Sheet covers, an equipment plate and a cable clip on a driverless truck need fixing points that stand off its steelwork, at 17 places on each truck and so 3,400 a year. Each point takes one M5 screw, whose axis lies 25 mm from the steel's face, and gives the sheet a flat seat square to that screw. The heaviest duty is a quarter of a 9 kg equipment plate, about 22 N at rest and a few times that over floor joints, and the covers come off for service.

Seventeen places with the same screw and the same reach call for one common piece. It is a laser-cut tab of S235, 37 × 24 × 8 mm, welded to the frame by its square end.

The hole sits 25 mm from the weld and 12 mm from the free end. Eight millimetres of thickness gives M5 ten turns of thread, enough for repeated removal without a nut. The thread is cut after welding, so that heat and spatter don't spoil it.

Even if 100 N acts across the flat, the root sees 100 × 25 / (24 × 8² / 6) = 10 MPa. The thickness is there for the thread. The two free corners have a 5 mm radius, so they don't catch hands or cables.

The part in CadQuery (millimetres):

```python
"""Tapped lug. Welded on by its end at x = 0; a cover or plate lies on z = 0."""

import cadquery as cq

LUG_L, LUG_W, LUG_T, LUG_HOLE = 37, 24, 8, 25  # tapped lug

result = (
    cq.Workplane("XY", origin=(0, 0, -LUG_T))
    .box(LUG_L, LUG_W, LUG_T, centered=(False, True, False))
    .edges("|Z and >X")
    .fillet(5)
    .cut(cq.Workplane("XY", origin=(LUG_HOLE, 0, -LUG_T)).circle(5 / 2).extrude(LUG_T))
)
```
